This shaft carries a wheelchair's drive wheel and brings it the torque of the last gear. Positions are distances from the chair's middle, in mm.

- 144 to 152: ball bearing 6001, bore 12.
- 154 to 170: spur gear, bore 20, keyway 6 wide. It goes on from the inner end.
- 222 to 236: ball bearing 6204, bore 20.
- 236 to 248.5: hardened seal ring, bore 20, outside 25.
- 248.5 to 280: wheel hub, bore 20, keyway 6 wide, drawn on by a central M8 bolt and washer. It must come off in a clinic.

The wheel's load acts at 270: 1.1 kN standing, 2.7 kN at a kerb. Peak torque is 59 N m in both directions. The gearbox is greased and sealed. We build 6,000 a year.

The wheel overhangs its bearing, so bending there comes first. From 270 to the middle of the 6204 is 41 mm: 2.7 kN x 41 = 111 N m on a 20 mm section, or 141 MPa. The peak torque adds 38 MPa of shear. A plain section of C45 carries that without hardening.

The corner at 222, between collar and bearing seat, would not if it were sharp. The kerb load still bends the shaft there with 111 x 74 / 81 = 101 N m, or 129 MPa, and the stress reverses at every turn. A sharp corner would raise it about threefold, to some 390 MPa, where C45 endures about 280. This corner therefore has a radius of 0.8 mm. That roughly doubles the stress instead, to 260 MPa at a kerb and 105 MPa standing, and it clears the bearing's own 1 mm corner.

The shaft is turned, milled for its keys and ground at the seats. A 25 mm collar from 170 to 222 gives the gear a shoulder on one side and the large bearing one on the other. The seats differ by hundredths. The gear's is 20.03, for a press fit. The bearing's is 20.006. Under seal ring and hub it drops to 19.98, so both slide on and the hub comes off again.

The shaft ends at 279.5, half a millimetre inside the hub. The washer therefore clamps hub, seal ring and bearing against the collar. Key seats are 14 and 28 long and 3.5 deep.

The model, in OpenSCAD:

```openscad
/* Output shaft. */

$fn = 96;
eps = 0.01;

PITCH = 1.25;  // M8
CORE = 6.8;
BORE_6001 = 12;
BORE_6204 = 20;
JOURNAL_FIT = 0.006;
DRILL_POINT = 0.3;  // height of a 118 degree point, in diameters
CASE_FLOOR = 152;
GEAR_Y = [154, 170];
OUTPUT_BEARING_Y = 222;
SEAL_SLEEVE = 12.5;  // length; the seal runs on a hardened ring, which the hub clamps against the bearing
OUTPUT_D = 20;
GEAR_FIT = 0.03;
HUB_SEAT_D = 20;
HUB_Y = [248.5, 280];
GEAR_KEY = [6, 14];  // width, length
HUB_KEY = [6, 28];
KEY_DEPTH = 3.5;

// z is the distance from the chair's middle, as on the other pieces of the gear train.
inner = (BORE_6001 + JOURNAL_FIT) / 2;
gear = (OUTPUT_D + GEAR_FIT) / 2;
outer = (BORE_6204 + JOURNAL_FIT) / 2;
hub = HUB_SEAT_D / 2 - 0.01;
start = CASE_FLOOR - 8;
end = HUB_Y[1] - 0.5;
shoulder = 12.5;
relief = 8.3;
chamfer = 0.5;
fillet = 0.8;  // the radius eases the bending stress and clears the bearing's own corner of 1

module key_seat(d, key, z) {
    translate([d / 2 - KEY_DEPTH, 0, z])
        rotate([0, 90, 0])
            hull()
                for (s = [-1, 1])
                    translate([s * (key[1] - key[0]) / 2, 0, 0])
                        cylinder(d = key[0], h = key[0]);
}

// Blind thread down from z = 0, drilled three pitches deeper, ending in the drill's point.
module tapped(d, depth) {
    drilled = depth + 3 * PITCH;
    rotate_extrude()
        polygon([
            [0, -drilled - DRILL_POINT * CORE],
            [CORE / 2, -drilled],
            [CORE / 2, -depth],
            [d / 2, -depth],
            [d / 2, eps],
            [0, eps]
        ]);
}

module turned_shaft() {
    rotate_extrude()
        polygon(concat(
            [
                [0, start],
                [inner - chamfer, start],
                [inner, start + chamfer],
                [inner, CASE_FLOOR],
                [relief, CASE_FLOOR],
                [relief, GEAR_Y[0] - 1],
                [gear, GEAR_Y[0] + 0.7],
                [gear, GEAR_Y[1]],
                [shoulder, GEAR_Y[1]],
                [shoulder, OUTPUT_BEARING_Y]
            ],
            [for (a = [270 : -7.5 : 180])
                [outer + fillet + fillet * cos(a), OUTPUT_BEARING_Y + fillet + fillet * sin(a)]],
            [
                [outer, HUB_Y[0] - SEAL_SLEEVE],
                [hub, HUB_Y[0] - SEAL_SLEEVE],
                [hub, end - chamfer],
                [hub - chamfer, end],
                [0, end]
            ]
        ));
}

module output_shaft() {
    difference() {
        turned_shaft();
        key_seat(OUTPUT_D, GEAR_KEY, (GEAR_Y[0] + GEAR_Y[1]) / 2);
        key_seat(HUB_SEAT_D, HUB_KEY, (HUB_Y[0] + HUB_Y[1]) / 2);
        translate([0, 0, end])
            tapped(8, 19);
    }
}

output_shaft();
```
